A charger's front cover is held by six screws that the public should neither see nor reach. This frame hides them, and an electrician takes it off with a screwdriver blade. Datum: box centre at the wall, x right, y up, z out, mm.

- Cover's skirt: bowed outline 239.3 × 351.3 at z 73, 1° draft. Six hooks, 11 wide and 1 proud, at z 73, y 0 and ±110, left and right; undersides at 45°.
- Box rim: 245 × 357, top at z 68; stay flush with it without touching.
- Cover's face: z 104, falling back 10° below y −5.
- Hide screw wells 10 across at (±80, ±156.5) and (±106.5, 0).
- Leave bare: x ±93 from y 24 to 136, and radius 51 about (0, −63).
- Reach no further than z 140. Sun, rain, knocks; grey.
- 20,000 a year.

A frame that snaps on needs a little give and a good surface, so this is a PC-ABS V0 moulding with a 2.5 mm skin, painted grey.

The skirt starts at z 68.5, half a millimetre off the rim. Six windows, 12 × 4 mm, drop over the hooks and catch them by about 0.8 mm. The hooks' 45° undersides let the frame ride off again when a blade is twisted in one of two notches, 10 × 1.5 mm, in the bottom edge. The windows cost a slide on each side of the mould.

Outside, the frame rises in a 30° bevel to a crease. Inside, its flanks run down to the cover's face and end on it, following the fold, so the screw wells are closed in. The front plane leans by 1.3° and reaches z 123 at the foot.

The part in build123d (millimetres):

```python
"""Trim."""

from collections import namedtuple
from math import asin, degrees, radians, tan
from build123d import *

WIDTH, HEIGHT, DEPTH = 245, 357, 123
CORNER, CORNER_R = (115, 165), 16  # where the outline's four arcs meet
SIDE_R, END_R = ((half ** 2 / bow + bow) / 2 for half, bow in ((CORNER[1], WIDTH / 2 - CORNER[0]), (CORNER[0], HEIGHT / 2 - CORNER[1])))
WALL = 3
SKIN = 2.5
DRAFT = 1
SEAM, SHELF = 68, 63  # box's rim; the frame's opening is cut down to SHELF
FACE, FOLD_Y, RAMP, RAMP_END = 104, -5, 10, -130  # the cover's face falls back from the fold down to y = RAMP_END
BARB_Z = 73
BARB_W = 12
BARB_WINDOW = (-0.8, 3.2)
BARB_YS = (-110, 0, 110)
TRIM_Z, TRIM_FRONT, TRIM_TILT, BEVEL = SEAM + 0.5, 119, 1.3, 30
Shield = namedtuple("Shield", "top corner knee waist foot sag r")
CREASE = Shield(172, (110.5, 161.5), (116.5, 70), 106.5, (71.5, -168.5), 5, (14, 2))
BRIM = Shield(161, (104.5, 152), (109.5, 70), 99, (73, -140), 0, (11, 5))
PANEL = Shield(156, (100, 147.5), (104.5, 70), 94, (69.5, -127), 0, (8, 4))
BARBS = [Rot(0, 0, side) * Pos(WIDTH / 2 - SIDE_R, 0) * Rot(0, 0, degrees(asin(y / SIDE_R))) * Pos(SIDE_R, 0, BARB_Z) for side in (0, 180) for y in BARB_YS]
CUT, KEEP = Mode.SUBTRACT, Mode.INTERSECT


def block(w, y0, y1, z0, z1, mode=Mode.ADD):
    """A block, w wide about x = 0."""
    with Locations((0, (y0 + y1) / 2, (z0 + z1) / 2)):
        Box(w, abs(y1 - y0), abs(z1 - z0), mode=mode)


def outline(inset):
    """The box's outline: four arcs with round corners."""
    with BuildSketch() as sketch:
        Rectangle(2 * WIDTH, 2 * HEIGHT)
        for s in (1, -1):
            for centre, r in (((s * (SIDE_R - WIDTH / 2), 0), SIDE_R), ((0, s * (END_R - HEIGHT / 2)), END_R)):
                with Locations(Location(centre, 45)):
                    Circle(r - inset, mode=KEEP)
        fillet(sketch.vertices(), CORNER_R - inset)
    return sketch.sketch


def hull(inset, z0, z1, draft=DRAFT):
    """The outline at z0, drawn out to z1; it narrows on the way."""
    with BuildPart() as body:
        loft([Pos(0, 0, z0) * outline(inset), Pos(0, 0, z1) * outline(inset + abs(z1 - z0) * tan(radians(draft)))], ruled=True)
    return body.part


def shield(s, grow=0):
    """One of the trim's shield-shaped edges."""
    right = [s.corner, s.knee, (s.waist, FOLD_Y), s.foot]
    left = [(-x, y) for x, y in right]
    with BuildSketch() as sketch:
        with BuildLine():
            ThreePointArc(right[0], (0, s.top), left[0])
            Polyline(left)
            ThreePointArc(left[-1], (0, s.foot[1] - s.sag), right[-1]) if s.sag else Line(left[-1], right[-1])
            Polyline(right[::-1])
        make_face()
        if grow:
            offset(amount=grow, kind=Kind.INTERSECTION)
        foot, _, knee, corner = sketch.vertices().group_by(Axis.Y, tol_digits=2)
        for pair, r in ((corner, s.r[0]), (knee, 100), (foot, s.r[1])):
            fillet([v for v in sketch.vertices() if abs(v.Y - pair[0].Y) < 0.01], r + grow)
    return sketch.face()


def behind_face(depth):
    """All that lies so far or further behind the cover's folded face."""
    low = FACE - (FOLD_Y - RAMP_END) * tan(radians(RAMP))
    with BuildPart() as room:
        with BuildSketch(Plane.YZ) as profile:
            with Locations((0, -depth)):
                Polygon((HEIGHT, 0), (HEIGHT, FACE), (FOLD_Y, FACE), (RAMP_END, low), (-HEIGHT, low), (-HEIGHT, 0), align=None)
            fillet(profile.vertices().filter_by_position(Axis.X, FOLD_Y - 1, FOLD_Y + 1), 100)
        extrude(amount=WIDTH, both=True)
    return room.part


def trim_body(wall):
    """The trim as a solid ring, or the room inside a wall of that thickness."""
    front, grow, drop = Pos(0, 0, TRIM_FRONT) * Rot(-TRIM_TILT, 0, 0), 1.1 * wall, 60
    fold = Axis((0, FOLD_Y, 0), (1, 0, 0))
    lip = shield(PANEL._replace(top=PANEL.top + grow, corner=(PANEL.corner[0] + grow, PANEL.corner[1] + grow), knee=(PANEL.knee[0] + grow, PANEL.knee[1]),
                                waist=PANEL.waist + grow, foot=(PANEL.foot[0] + 0.8 * grow, PANEL.foot[1] - grow), r=(PANEL.r[0] + grow, PANEL.r[1] + grow)))
    folded = Wire([e.rotate(fold, RAMP) if e.center().Y < FOLD_Y else e for e in lip.edges()])
    with BuildPart() as body:
        loft([Pos(0, 0, -grow) * front * f for f in (shield(CREASE), Pos(0, 0, -drop) * shield(CREASE, drop / tan(radians(BEVEL))))], ruled=True)
        add(hull(wall, TRIM_Z, TRIM_Z + drop), mode=KEEP)
        if not wall:
            skirt = body.faces().filter_by(lambda f: abs(f.normal_at().Z) < 0.1).edges()
            fillet([e for e in body.faces().filter_by(lambda f: f.normal_at().Z > 0.1).edges() if e in skirt], WALL)
        brim = shield(BRIM, grow).outer_wire()
        add(Solid.make_loft([front * Pos(0, 0, 0.2) * brim, Pos(0, 0, FACE - 1) * folded, Pos(0, 0, SHELF) * lip.outer_wire()], ruled=True), mode=CUT)
    return body.part


with BuildPart() as trim:
    add(trim_body(0))
    add(trim_body(SKIN), mode=CUT)
    with BuildPart(mode=CUT):  # the inner flanks end on the cover
        add(hull(2 * WALL, 0, DEPTH))
        add(behind_face(0), mode=KEEP)
    with Locations(*[b.position for b in BARBS]):  # windows for the cover's barbs
        block(9, -BARB_W / 2, BARB_W / 2, *BARB_WINDOW, CUT)
    with Locations((-40, -HEIGHT / 2, TRIM_Z), (40, -HEIGHT / 2, TRIM_Z)):  # notches to lever it off
        block(10, 0, 6, 0, 1.5, CUT)

result = trim.part
```
